The UV lamps of our gel imager sit in a drawer, under a stainless hood that is open below. Design the removable floor that carries them.

Take x from the centre line, y from the hood's outer front face, heights from its lower edge.

- Room inside the hood: x ±148.8, y 1.2 to 322.8. Spills drip off its edge, so stay 2 mm above it.
- M3 screws come through its side walls at y 62 and 262, height 10.
- Reflector: M3 screws at x ±70, y 47 and 277; underside at height 27.
- Under the reflector: a ballast 80 x 180 x 21 (holes 194 apart) and a fan 60 x 60 x 15 (holes at 50 pitch). Cooling air must pass.
- A thermal cut-out hangs at x 70, y 162, down to height 16.
- A rocker switch fills x 114 to 136 from height 11 up, back to y 18.

The parts carried weigh 0.8 kg. Provide an M4 earth point. We need 300 a year.

This floor hangs from four side screws and must let air through without meeting the spills. It stays above the drip edge, so powder-coated steel DC01 will do in place of stainless. It is laser-cut and bent from 1.2 mm sheet into a shallow tray. The corners are lapped and need no weld.

At 296.6 x 320.6 mm it leaves 0.5 mm a side before coating. The walls are 14 high, so that a pressed-in M3 nut, 6.3 across and 8 above the underside, clears both the bend and the edge. With about 1 kg of its own, each screw carries 1.8 x 9.81 / 4 = 4.4 N.

The ballast lies in the middle, the fan's slots at x -75 and two slotted vents at x 75, so air has to cross the box. All the slots lie under the reflector, out of the lamps' light. A notch in the front wall, 26 wide, clears the rocker by 2 mm each side. Other holes take pressed-in standoffs and studs.

The model, in CadQuery:

```python
"""Drawer pan. Carries the lamps. Its fan and vents lie under the reflector, out of their light. The hood's lower edge is at z = 45."""

import cadquery as cq

T = 1.2
M3_CLINCH = 4.2
DRAWER_X, DRAWER_L, DRAWER_Z, TABLE = 150, 324, 45, 115
ROCKER = (125, 0, 70)
ROCKER_W = 22
ROCKER_H = 28
EARTH_DRAWER_X = -132
PAN_EARTH = (EARTH_DRAWER_X, 280)
PAN_X, PAN_Y, PAN_Z, PAN_H = DRAWER_X - T - 0.5, DRAWER_L / 2 - T - 0.5, DRAWER_Z + 2, 14  # inside the drawer's walls, above their drip edge
TOP_SCREWS = [(DRAWER_L / 2 + s * 100, PAN_Z + 8) for s in (-1, 1)]
REFLECTOR_SCREWS = [(s * 70, DRAWER_L / 2 + y) for s in (-1, 1) for y in (-115, 115)]
BALLAST_L = 180
BALLAST_STUDS = [(0, DRAWER_L / 2 + s * (BALLAST_L / 2 + 7)) for s in (-1, 1)]
LAMP_FAN_X = -75
LAMP_FAN = 60
LAMP_FAN_PITCH = 50
LAMP_FAN_STUDS = [(LAMP_FAN_X + s * LAMP_FAN_PITCH / 2, DRAWER_L / 2 + s * LAMP_FAN_PITCH / 2) for s in (-1, 1)]


def span(half, middle=0):
    return middle - half, middle + half


def block(x, y, z):
    return (
        cq.Workplane("XY")
        .box(abs(x[1] - x[0]), abs(y[1] - y[0]), abs(z[1] - z[0]))
        .translate((sum(x) / 2, sum(y) / 2, sum(z) / 2))
    )


def folded(x, y, h):
    """A strip of sheet bent up along both sides, 2 x wide and 2 y long."""
    outside = block(span(x), span(y), (0, h)).edges("|Y and <Z").fillet(2 * T)
    inside = block(span(x - T), span(y), (T, h + T)).edges("|Y and <Z").fillet(T)
    return outside.cut(inside)


def pan(x, y, h):
    """An open box of 2 x by 2 y, with relieved corners and its end walls lapped over its sides."""
    p = folded(x, y - 3 * T, h)
    p = p.union(folded(y, x - 3 * T, h).rotate((0, 0, 0), (0, 0, 1), 90))
    for s in (-1, 1):
        p = p.union(block(span(x), (s * y, s * (y - T)), (3 * T, h)))
        p = p.union(block((s * x, s * (x - T)), span(y - T - 0.2), (3 * T, h)))
    return p


def floor_plane():
    return cq.Workplane("XY", origin=(0, 0, PAN_Z))


def grille(d, centres):
    """Slots in front of a fan."""
    rows = int((d / 2 - 4) / 6.5)
    slots = floor_plane()
    for row in range(-rows, rows + 1):
        length = round(2 * ((d / 2 - 3) ** 2 - (6.5 * row) ** 2) ** 0.5)
        slots = slots.pushPoints([(x, y + 6.5 * row) for x, y in centres]).slot2D(length, 4)
    return slots.extrude(T)


p = pan(PAN_X, PAN_Y, PAN_H).translate((0, DRAWER_L / 2, PAN_Z))
p = p.cut(block(span(ROCKER_W / 2 + 2, ROCKER[0]), (0, 3 * T), (ROCKER[2] - ROCKER_H / 2 - 1.5, TABLE)))
p = p.cut(
    cq.Workplane("YZ", origin=(-DRAWER_X, 0, 0))
    .pushPoints(TOP_SCREWS)
    .circle(M3_CLINCH / 2)
    .extrude(2 * DRAWER_X)
)
p = p.cut(grille(LAMP_FAN, [(LAMP_FAN_X, DRAWER_L / 2)] + [(-LAMP_FAN_X, DRAWER_L / 2 + y) for y in (-30, 30)]))
for d, points in (
    (4, [PAN_EARTH]),
    (M3_CLINCH, REFLECTOR_SCREWS),
    (3, BALLAST_STUDS + LAMP_FAN_STUDS),
):
    p = p.cut(floor_plane().pushPoints(points).circle(d / 2).extrude(T))

result = p
```
